- Side plate of a fork carriage; passes the load from the forks into the mast rollers. 800 a year, two per truck.
- Datum: steering axis (x forward), centre line (y), floor (z), forks down, mm.
- Roller stubs with 25 mm spigots at x 240, z 135 and 555. Each roller pushes with up to 12 kN fore or aft, at y 274.5.
- Face plate's back at x 337; heel bar's back at x 299, up to z 205.
- A chain lug joins the inner side at z 330 to 349 and pulls up with 7.4 kN.
- A cable arm needs two M6 threads at x 246, z 215 and 235.
- Room: mast rail flanges at y 254, sheave screws at y 223; cross beam's top at z 77; a mast tie's front at x 202. At full lift a tie stands at z 622 in these coordinates.

Rollers at 12 kN set the section. The upper one sits at z 555, while the face plate supports the cheek only up to z 470. There the plate is 83 mm deep and 15.88 mm thick: 12 kN x 85 mm on 18,100 mm³ gives 56 MPa. The roller's 32 mm offset adds 65 MPa of shear; S355 carries both.

The shape is plasma-cut in one piece. A step at z 205 lets it sit on the heel bar's back and on the face plate at once, so both take weld. Behind, it stops at x 208, 6 mm clear of the mast tie. Its foot at z 86 passes the cross beam by 9 mm, and its top at z 590 leaves 32 mm at full lift.

The plate lies at y 234 to 250, between sheave screws and rail flanges. Holes for the stubs are drilled to 25 mm after cutting, and the M6 threads go straight through the plate.

The model, in CadQuery:

```python
"""Carriage cheek."""

import cadquery as cq

T8 = 7.94
T16 = 15.88
MAST_X = 240
MAST_HALF = 360
RAIL_DEEP = 101.6
RAIL_FRONT = MAST_X + RAIL_DEEP / 2
RAIL_STEP = 55
INNER_HALF = MAST_HALF - RAIL_STEP
CARRIAGE_ROLLER_Z = (135, 555)  # 12 kN on a roller at the rated load
SPIGOT_D = 25
HEEL_X = 345
FACE_BACK = HEEL_X - T8
CHEEK_Y, CHEEK_BACK, CHEEK_Z = INNER_HALF - RAIL_STEP, 208, (86, 470)
HEEL_BAR = 38.1
HEEL_BAR_TOP = 205
HEEL_BACK = FACE_BACK - HEEL_BAR  # clears the cross beam with the forks laden
TRACK_X = 246
TRACK_MOVING_Z = 310
TRACK_ARM_SCREW_D = 6

(low, high), top = CHEEK_Z, CARRIAGE_ROLLER_Z[1] + 35

cheek = (
    cq.Workplane("XZ", origin=(0, CHEEK_Y, 0))
    .polyline(
        [
            (CHEEK_BACK, low),
            (HEEL_BACK, low),
            (HEEL_BACK, HEEL_BAR_TOP),
            (FACE_BACK, HEEL_BAR_TOP),
            (FACE_BACK, high),
            (RAIL_FRONT, high),
            (2 * MAST_X - CHEEK_BACK, top),
            (CHEEK_BACK, top),
        ]
    )
    .close()
    .extrude(T16)
    .edges("|Y and (<X or >Z)")
    .fillet(25)
    .edges(cq.selectors.NearestToPointSelector((RAIL_FRONT, CHEEK_Y - T16 / 2, high)))
    .fillet(12)
)

# roller spigots
cheek = cheek.pushPoints([(MAST_X, z) for z in CARRIAGE_ROLLER_Z]).circle(SPIGOT_D / 2).cutBlind(T16)

# tapped holes for the track arm
cheek = (
    cheek.pushPoints([(TRACK_X, TRACK_MOVING_Z - z) for z in (75, 95)])
    .circle(TRACK_ARM_SCREW_D / 2)
    .cutBlind(T16)
)

result = cheek
```
